This part closes the front of a handheld mains homogenizer, over its speed board. 3,000 a year.

Depths run forward from the board's face, heights from the lower racks.
- Housing opening: 27.7 mm wide, from -3.6 to 28.2 mm, with a point at -9.9 mm; side corners 2.5 mm radius.
- Racks in both housing halves, which close from the sides, at 0 and 21 mm: slots from 15.6 to 17.6 mm off centre, with 1.4 mm free before the board.
- Outer face: follows the housing, 13.1 mm forward at the display, 11.4 mm at the keys.
- Display: 16 x 10.5 mm visible, centred at 3.3 mm. Its pane, 18.4 x 12.9 mm, is glued behind, front face at 9.7 mm.
- Two 8.6 mm keys with 10 mm flanges, 6.7 mm off centre at 18.5 mm.
- A thumb may push with 4 N.
- Live board, no earth; estimated 76 °C, unmeasured. Wiped only.

Between the user's thumb and a live board, the panel must insulate, resist flame and stay put without loose fasteners. I mould it in black ABS V0. The estimated 76 °C is close to what that plastic bears, so it must be measured.

Four tongues, 5 mm high and 1.2 mm thick, reach 1.8 mm into the racks. They are trapped when the housing halves close, with 0.15 mm of play in front. Two side walls stand 0.05 mm off the board, so a push on the face goes into the board and doesn't bend the tongues.

The curved face is 2 mm thick. Behind the window it is filled out to a flat seat, which laps the pane by about 1.2 mm all round for the glue. The key openings are 9.1 mm across: the keys move freely, and their flanges can't pass.

The outline leaves 0.15 mm to the housing at the back. The side walls slope by 3.5 degrees inside and 0.6 degrees outside, so that core and cavity draw off cleanly.

The part in build123d (millimetres):

```python
"""Panel, drawn in its place in the housing, whose upper part is the head.

The front faces -y; the board's face lies at y = -11, the lower racks at z = 150.
"""

import math
from functools import cache
from build123d import *

CUT, KEEP = Mode.SUBTRACT, Mode.INTERSECT
DRAFT = 0.6
SHUT_OFF = 3.5
OUT = 30
HEAD_ROWS = [  # z, half width, front, back, y of the widest line, fullness of the front, slope of the wall
    (88, 26.4, 26.4, 26.4, 0, 2, 0), (96, 26.4, 26.4, 26.4, 0, 2, 0), (104, 26.4, 26.3, 26.4, 0, 2, 0), (112, 26.4, 26.2, 26.4, 0, 2, 0),
    (120, 26.4, 26, 26.4, 0, 2.05, 0), (136, 26.2, 25.3, 26.4, 0, 2.2, 0), (150, 25.8, 24.4, 26.4, 0, 2.3, 0), (160, 25.5, 23.5, 26.4, 0, 2.4, 0),
    (167, 25.3, 22.9, 26.4, 0, 2.45, 3), (171, 25.1, 22.6, 26.2, 0, 2.5, 10), (175, 24.3, 22.2, 25.2, 0, 2.55, 17),
    (181, 22.5, 21.5, 22, -1, 2.6, 20), (187, 20.2, 20.8, 17.4, -2.8, 2.6, 20), (195, 17, 19.9, 11, -5.6, 2.6, 20)]
ROOF_Z, ROOF_RISE, ROOF_SPAN, ROOF_SWEEP, ROOF_EDGE = 191.5, 26, 27.7, 120, 1.6  # the arch over the head; its radius from side to side, and of its edge
CROWN_R, CROWN_Z, TOP_Z = 14, 192.5, 194.5
PANEL_W = 27.4
PANEL_TOP = 178
PANEL_CORNER = 146.5
PANEL_TIP = 140.3
PANEL_WALL = 2
WINDOW_W, WINDOW_H, WINDOW_Z = 16, 10.5, 153.3
PANE_T, PANE_LAP, PANE_Y = 1, 1.2, 19.7  # keeps fingers and splashes from the live display
KEY_D = 8.6
KEY_X = 6.7
KEY_Z = 168.5
BOARD_T = 1.6
BOARD_Y = 9.4
RACKS_Z = (150, 171)
RACK_SLOT_X = 17.6
TONGUE = 1.2
GUARD_COLLAR = 15.5
PANEL_BACK = BOARD_Y + BOARD_T + 0.05


@cache
def head(inset):
    """The head's skin, inset by so much."""
    sections = []
    for z, wide, front, back, mid, full, slope in HEAD_ROWS:
        side, down = inset * math.cos(math.radians(slope)), inset * math.sin(math.radians(slope))
        points = []
        for k in range(24):
            c, s = -math.cos(k * math.pi / 12), math.sin(k * math.pi / 12)
            n, deep = (full, front + mid) if s < 0 else (2, back - mid)
            r = (abs(c) ** n + abs(s) ** n) ** (-1 / n)
            points.append(((wide - side) * r * c, mid + (deep - side) * r * s, z - down))
        sections.append(Wire([Edge.make_spline(points, periodic=True, parameters=list(range(25)))]))
    r, top = CROWN_R - inset, TOP_Z - inset
    with BuildPart() as skin:
        add(Solid.make_loft(sections))
        with BuildSketch(Plane.XY.offset(ROOF_Z - ROOF_SWEEP)):  # the roof
            with Locations((ROOF_SWEEP - ROOF_RISE, 0)):
                Rectangle(2 * OUT, 4 * OUT, align=(Align.MIN, Align.CENTER))
                Ellipse(ROOF_RISE - inset, ROOF_SPAN - inset, mode=CUT)
        revolve(axis=Axis((0, 0, ROOF_Z - ROOF_SWEEP), (0, 1, 0)), mode=CUT)
        if inset < ROOF_EDGE:
            fillet(skin.faces().sort_by(SortBy.AREA)[-1].edges().filter_by_position(Axis.Z, PANEL_TOP, TOP_Z), ROOF_EDGE - inset)
        with BuildSketch(Plane.XZ) as crown:
            Polygon((0, 183), (-r, 183), (0.7 - r, CROWN_Z - inset + 0.6), (-GUARD_COLLAR / 2, top), (0, top + 0.2), align=None)
            fillet(crown.vertices().sort_by(Axis.X)[1], 1.5)
        revolve(axis=Axis.Z)
    return skin.part


def shield(more, draft=0):
    """The panel's outline, grown by so much, as a prism from the front."""
    w, slope = PANEL_W / 2 + more, (PANEL_CORNER - PANEL_TIP) / (PANEL_W / 2)
    tip = PANEL_TIP - more * math.hypot(1, slope)
    with BuildPart() as solid:
        with BuildSketch(Plane.XZ.offset(PANEL_BACK)) as outline:
            Polygon((0, tip), (w, tip + w * slope), (w, PANEL_TOP + more), (0, PANEL_TOP + more + 0.18),
                    (-w, PANEL_TOP + more), (-w, tip + w * slope), align=None)
            fillet([v for v in outline.vertices() if abs(v.X) > 1], 2.5)
        extrude(amount=OUT, taper=draft)
    return solid.part


@cache
def panel_outside():
    with BuildPart() as panel:
        add(shield(0, DRAFT))
        add(head(0), mode=KEEP)
        with BuildSketch(Plane.XZ.offset(PANEL_BACK)):  # tongues, held in the shells' racks
            with Locations([(0, z) for z in RACKS_Z]):
                Rectangle(2 * RACK_SLOT_X - 0.4, 5)
        extrude(amount=TONGUE)
        with BuildSketch(Plane.XZ.offset(PANEL_BACK + 4)):
            with Locations((0, WINDOW_Z)):
                RectangleRounded(WINDOW_W - 0.2, WINDOW_H - 0.2, 1)
            with Locations((-KEY_X, KEY_Z), (KEY_X, KEY_Z)):
                Circle(KEY_D / 2 + 0.2)
        extrude(amount=12, taper=-DRAFT, mode=CUT)
    return panel.part


@cache
def panel_room():
    with BuildPart() as hollow:
        add(head(PANEL_WALL))
        with BuildSketch(Plane.XZ.offset(PANEL_BACK - 1)):  # side walls that stand on the board
            with Locations([(s * (PANEL_W / 2 + 3), sum(RACKS_Z) / 2) for s in (-1, 1)]):
                Rectangle(6 + 2 * TONGUE, RACKS_Z[1] - RACKS_Z[0] + 5.4)
        extrude(amount=15, taper=-SHUT_OFF, mode=CUT)
        with BuildSketch(Plane.XZ.offset(PANE_Y + PANE_T)):  # the window's well
            with Locations((0, WINDOW_Z)):
                RectangleRounded(WINDOW_W + 2 * PANE_LAP, WINDOW_H + 2 * PANE_LAP, 1 + PANE_LAP)
        extrude(amount=6, mode=CUT)
    return hollow.part


with BuildPart() as panel:
    add(panel_outside())
    add(panel_room(), mode=CUT)

result = panel.part
```
